The front half of a small robot's head has to show a clean face with two lit eyes and help hold the servo that turns the head. Measure from the neck axis, x forward, and up from the trunk's top plate. The servo stands upright: x from −9.5 to 28.5, 19 mm wide, z from 4.7 to 40.3, with a 3 mm bevel at its lower front edge. The rear half meets this one at x = 15. Its two hollow posts end at x = 22.5, y = ±13.6, z = 34.2, and 2 mm tapping screws come through them as far as x = 27. The eyes are 3 mm LEDs at y = ±13.2, z = 24.5. The head turns 90° each way over a chest that rises to z = 2.5, and falls are routine. 1,000 pieces a year.

A face must not show sink marks, and behind this one stand screws, lamps and a servo. So it is an ABS moulding with a 1.4 mm wall, and everything behind the wall has to be thin. Ribs are 0.8 mm thick at the front wall and 0.5 to 0.7 mm at their tips. The screw bosses are short tubes 3.8 mm across, with a 1.6 mm pilot that runs 7.5 mm deep, a little way into the wall. The screw takes hold over 4.5 mm.

ABS allows a rib about 60% of the wall that it stands on, here 0.8 mm. Ribs of 1.2 mm, over 80%, would be likely to show as sink marks. A boss needs its wall of nearly 1.2 mm round the screw, so a groove 0.4 mm deep runs round its foot, and groove and pilot leave about 1.0 mm of front wall there. The largest ball that fits into the plastic at a foot is about wall + rib² / (4 × wall): 1.4 + 0.8² / 5.6 = 1.5 mm at a rib, and 1.0 + 1.2² / 4.0 = 1.4 mm at a boss. On the full wall the boss would make it 1.7 mm.

On its outer side each boss runs slantwise into the corner of the face, where a round one would gather about 1.8 mm of plastic. There it is flattened to a wall of 0.8 mm, which brings that down to about 1.5 mm, and a rib backs the thinner flank.

Ribs meet the servo at its sides, front, top and lower bevel. With the rear half closed, the servo is shut in without screws of its own.

Each LED goes from behind into a 3.1 mm hole, at the bottom of a socket that widens outward, so the eye looks larger than the lamp. The chin's lowest edge is at about z = 3.2, which clears the chest as the head turns. Most outer edges are rounded by 1 mm for falls and fingers.

CAD program (FreeCAD, mm):

```python
"""Face shell."""

import math
import FreeCAD as App
import Part
from FreeCAD import Vector

SERVO_L, SERVO_W, SERVO_H = 38, 19, 35.6
SERVO_NEAR = 9.5  # output axis to the near end
SERVO_FAR = SERVO_L - SERVO_NEAR
SERVO_TOP = SERVO_H / 2
SERVO_BEVEL = 3
SILVER = 1.5
PILOT = 1.6
YOKE_OUT = 24
YOKE_IN = YOKE_OUT - SILVER
FOOT_MID = SERVO_L / 2 - SERVO_NEAR
BLEND, INNER_BLEND = 1, 0.5
HEAD_WALL = 1.4
SEAM_X = 15
CROWN_Z = 48.5
CROWN_R = 61
BROW_R = 38
HEAD_LOW, HEAD_HIGH, HEAD_TAPER = 2, 49, 7.6
FACE_HIGH = [(SEAM_X, 21.7), (22.6, 21), (31.1, 17.2), (33.4, 0)]  # half plans, x and y
FACE_LOW = [(SEAM_X, 21.7 - HEAD_TAPER), (27.8, 12.7), (29.5, 11.5), (31.2, 0)]
CHIN_Z, CHIN_W, JAW_Z = 3.2, 10.3, 6
EYE_Y, EYE_Z, EYE_SEAT, EYE_D, LED_D, LED_HOLE = 13.2, 24.5, 25.5, 7, 3, 3.1
HEAD_SCREW = (13.6, 34.2)
HEAD_RIB, HEAD_BOSS_D, HEAD_BOSS_X = 0.9, 3.8, 22.5  # the rear shell's posts meet the face's short bosses at this x
HEAD_FOOT, HEAD_GROOVE = 0.8, 0.3  # a rib's thickness at the front wall, under 60 % of it; the shift, forward and aside, that sinks a groove 0.4 deep
HEAD_SERVO = YOKE_IN - SERVO_TOP
X = Vector(1, 0, 0)
Z = Vector(0, 0, 1)


def tan(angle):
    return math.tan(math.radians(angle))


def both_sides(half):
    """An outline from its half at +u."""
    return [*half, *[(-u, v) for u, v in reversed(half) if u]]


def inset(points, by):
    """A polygon with every side moved inward."""
    ring = [Vector(u, v, 0) for u, v in points]
    sides = list(zip(ring, ring[1:] + ring[:1]))
    hand = math.copysign(1, sum(a.cross(b).z for a, b in sides))
    normals = []
    for a, b in sides:
        side = b - a
        normals.append(Z.cross(side) * (hand / side.Length))
    moved = [p + (m + n) * (by / (1 + m.dot(n))) for p, m, n in zip(ring, normals[-1:] + normals, normals)]
    return [(q.x, q.y) for q in moved]


def drafted(points, x0, x1, angle=1.0):
    """A prism along X on a (y, z) outline at x0, which narrows toward x1."""
    wires = []
    for x, ring in ((x0, points), (x1, inset(points, abs(x1 - x0) * tan(angle)))):
        corners = [Vector(x, y, z) for y, z in ring]
        wires.append(Part.makePolygon(corners + corners[:1]))
    return Part.makeLoft(wires, True, True)


def peg(y, z, x0, x1, d0, d1):
    """A cone along X, with its seam on the outer side."""
    base = Vector(x0, y, z)
    return Part.makeCone(d0 / 2, d1 / 2, x1 - x0, base, X).rotated(base, X, -math.copysign(90, y))


def across(points, half=60):
    """An (x, z) outline drawn right across."""
    corners = [Vector(x, -half, z) for x, z in points]
    return Part.Face(Part.makePolygon(corners + corners[:1])).extrude(Vector(0, 2 * half, 0))


def crown(end, radius, wall):
    """The domed top of the face, which falls from the seam toward x = end."""
    drop = lambda x: ((x - SEAM_X + 1) ** 2 - 1) / (2 * radius)
    centre = CROWN_Z - CROWN_R
    ridge = [Vector(x, CROWN_R - wall - drop(x), centre) for x in (SEAM_X, (SEAM_X + end) / 2, end)]
    sides = Part.makePolygon([ridge[-1], Vector(end, 0, centre), Vector(SEAM_X, 0, centre), ridge[0]])
    profile = Part.Face(Part.Wire([Part.Arc(*ridge).toShape(), *sides.Edges]))
    return profile.revolve(Vector(0, 0, centre), X, 180)


def jaw(wall):
    """The face's section from the front: a flat chin and bevelled jaws."""
    return inset(both_sides([(CHIN_W, CHIN_Z), (14.7, JAW_Z), (40, JAW_Z + 16), (40, 70)]), wall)


def face_body(wall=0.0):
    """The face's outside, or with a wall the room inside it: a bowed front, a facet at each corner, and cheeks."""
    plans = []
    for z, plan in ((HEAD_LOW, FACE_LOW), (HEAD_HIGH, FACE_HIGH)):
        seam, cheek, corner, nose = [(x - back * wall, y - side * wall) for (x, y), back, side in zip(plan, (0, 0.4, 0.85, 1), (1, 1, 0.7, 0))]
        points = [Vector(x, y, z) for x, y in (corner, cheek, seam)]
        points += [Vector(x, -y, z) for x, y in (seam, cheek, corner)]
        front = Part.Arc(points[-1], Vector(*nose, z), points[0]).toShape()
        plans.append(Part.Wire([*Part.makePolygon(points).Edges, front]))
    face = Part.makeLoft(plans, True, True)
    face = face.common(crown(36, BROW_R, wall))
    face = face.common(drafted(jaw(wall), SEAM_X - 1, 36, 0.6))
    edges = [e for e in face.Edges if e.CenterOfMass.x > SEAM_X + 0.1]
    return face.Solids[0].makeFillet(INNER_BLEND if wall else BLEND, edges)


def chin_cut(wall=0.0):
    """The chin comes to a point; with a wall, the step behind it."""
    return drafted(both_sides([(20, -5), (20, CHIN_Z + 4.2 + wall), (0, CHIN_Z - 0.2 + wall)]), 36, SERVO_FAR - wall, 0.6)


def eye_recesses():
    return [peg(k * EYE_Y, EYE_Z, EYE_SEAT + 2.5, EYE_SEAT + 7.5, LED_D + 1.5, EYE_D + 2) for k in (1, -1)]


def rib(y0, y1, z0, z1, tip):
    """A rib of the face, from its wall back to x = tip."""
    return drafted([(y0, z0), (y1, z0), (y1, z1), (y0, z1)], 33, tip, 0.5)


def screw_bosses():
    """Short tubes for the screws, flattened on the outer side, where they run slantwise into the face's corners."""
    y, z = HEAD_SCREW
    flank = y + PILOT / 2 + HEAD_FOOT + 0.05
    flat = drafted(both_sides([(flank, z - 5), (flank, z + 5)]), 34, HEAD_BOSS_X - 1, 0.5)
    return [peg(k * y, z, HEAD_BOSS_X, 33, HEAD_BOSS_D, HEAD_BOSS_D + 0.2).common(flat) for k in (1, -1)]


def boss_grooves(room):
    """The grooves in the wall round the bosses' feet: the room inside the face, moved toward each corner."""
    (y, z), grooves = HEAD_SCREW, []
    for k in (1, -1):
        groove = peg(k * y, z, HEAD_BOSS_X, 33, HEAD_BOSS_D + 1.5, HEAD_BOSS_D + 1.3)
        grooves.append(groove.common(room.translated(Vector(HEAD_GROOVE, k * HEAD_GROOVE, 0))))
    return grooves


def make_face_shell():
    """Its ribs and those of the rear shell shut the head servo in. Ribs are thin at the wall, and bosses are cored into it and grooved round the foot, against sink in the face."""
    near, top, half, (y, z) = SERVO_W / 2, HEAD_SERVO + SERVO_H, HEAD_FOOT / 2, HEAD_SCREW
    wedge = across([(SERVO_FAR - SERVO_BEVEL - 1.3, HEAD_SERVO - 1.5), (36, HEAD_SERVO - 1.5), (36, HEAD_SERVO + 10.3)])
    parts = screw_bosses()
    for k in (1, -1):
        parts += [
            rib(k * y, k * 25, z - half, z + half, HEAD_BOSS_X + 0.5),
            peg(k * EYE_Y, EYE_Z, EYE_SEAT, 33, LED_HOLE + 2 * HEAD_RIB, LED_HOLE + 2 * HEAD_RIB + 0.2),
            peg(k * EYE_Y, EYE_Z, EYE_SEAT + 1.5, EYE_SEAT + 7.5, LED_D + 2.4, EYE_D + 3.8),
            rib(k * (near - 0.05), k * 25, 9.7 - half, 9.7 + half, SEAM_X + 2),
            rib(k * (5 - half), k * (5 + half), top - 0.1, 55, SEAM_X + 2),
            rib(k * (5 - half), k * (5 + half), 0, 20, SEAM_X + 2).common(wedge),
        ]
    parts += [rib(-half, half, 12, top - 3, SERVO_FAR + 0.05), chin_cut(1.2)]
    inside = parts[0].multiFuse(parts[1:])
    inside = inside.common(face_body(HEAD_WALL / 2))
    length, width, height = SERVO_L + 0.1, SERVO_W + 0.2, 12
    servo = Part.makeBox(length, width, height, Vector(FOOT_MID - length / 2, -width / 2, EYE_Z - height / 2))
    inside = inside.cut(servo).removeSplitter()

    room = face_body(HEAD_WALL)
    shell = face_body().cut(room)
    shell = shell.cut(boss_grooves(room))  # the bosses then fill their middle
    shell = shell.fuse(inside).removeSplitter()
    shell = shell.cut([chin_cut(), *eye_recesses()])
    holes = []
    for k in (1, -1):
        holes.append(Part.makeCylinder(LED_HOLE / 2, 5, Vector(EYE_SEAT, k * EYE_Y, EYE_Z), X))
        holes.append(Part.makeCylinder(PILOT / 2, 7.5, Vector(HEAD_BOSS_X, k * y, z), X))
    return shell.cut(holes).removeSplitter()


result = make_face_shell()
Part.show(result)
```
